In a robot's forearm drive, a belt pulley at the rear turns a reducer's input at the front, with cables passing through the middle. Distances are from the shaft's rear end.

- Pulley: bore 25 mm, from 0 to 15 mm, its set screw within the first 11.
- Ball bearing 25 x 37 x 7: from 15 to 22 mm, against a shoulder.
- Reducer input: bore 25 mm with a flat 11 mm from the axis, from 244 to 265 mm. It also carries the shaft's front end.
- A fixed-length tube, 16 mm outside, runs right through and turns on its own. The two must never touch.
- A motor lies alongside, and its plugs come within 26 mm of the axis.
- Peak torque is 0.93 N m, at up to 2,930 rpm.
- The drive is enclosed and dry. 120 a year.

Torque is small here, and the sizes come from what must fit round and through the shaft. It is drawn C45 tube, 28 mm outside and 18 mm inside, 265 mm long. Starting from tube saves boring a deep hole, and only the ends are turned.

The 18 mm bore leaves 1 mm all round the 16 mm tube. Both ends are turned to 24.99 mm over 22 mm, so pulley, bearing and reducer input slide on. The step up to 28 mm is the bearing's shoulder.

Two flats are milled 11 mm from the axis: one over the first 11 mm for the pulley's set screw, one over the last 21 mm for the reducer's input. The wall under them is still 2 mm. A 20 mm bore would halve that.

The part in FreeCAD (millimetres):

```python
"""Hollow shaft."""

import FreeCAD as App
import Part
from FreeCAD import Vector

LEAD_IN = 0.5
PULLEY_W = 11
J4_SHAFT_D, J4_SHAFT_END, J4_SHAFT_BORE, J4_FLAT = 28, 25, 18, 1.5


def half_section(*corners):
    """The half section of a round piece about z, from corners (diameter, height)."""
    points = [Vector(d / 2, 0, z) for d, z in corners]
    return Part.Face(Part.makePolygon(points + points[:1]))


def block(x0, x1, y0, y1, z0, z1):
    return Part.makeBox(x1 - x0, y1 - y0, z1 - z0, Vector(x0, y0, z0))


J4_SHAFT_L = 265
J4_SHAFT_ENDS = 22
J4_FLATS = [(0, PULLEY_W), (J4_SHAFT_L - J4_SHAFT_ENDS + 1, J4_SHAFT_L)]

end = J4_SHAFT_END - 0.01
section = half_section(
    (J4_SHAFT_BORE, LEAD_IN),
    (J4_SHAFT_BORE + 2 * LEAD_IN, 0),
    (end - 2 * LEAD_IN, 0),
    (end, LEAD_IN),
    (end, J4_SHAFT_ENDS),
    (J4_SHAFT_D, J4_SHAFT_ENDS),
    (J4_SHAFT_D, J4_SHAFT_L - J4_SHAFT_ENDS),
    (end, J4_SHAFT_L - J4_SHAFT_ENDS),
    (end, J4_SHAFT_L - LEAD_IN),
    (end - 2 * LEAD_IN, J4_SHAFT_L),
    (J4_SHAFT_BORE + 2 * LEAD_IN, J4_SHAFT_L),
    (J4_SHAFT_BORE, J4_SHAFT_L - LEAD_IN),
)
shaft = section.revolve(Vector(0, 0, 0), Vector(0, 0, 1), 360)
for z0, z1 in J4_FLATS:  # for the pulley's set screw and the reducer's input
    shaft = shaft.cut(block(J4_SHAFT_END / 2 - J4_FLAT, 20, -10, 10, z0, z1))

result = shaft.removeSplitter()
Part.show(result)
```
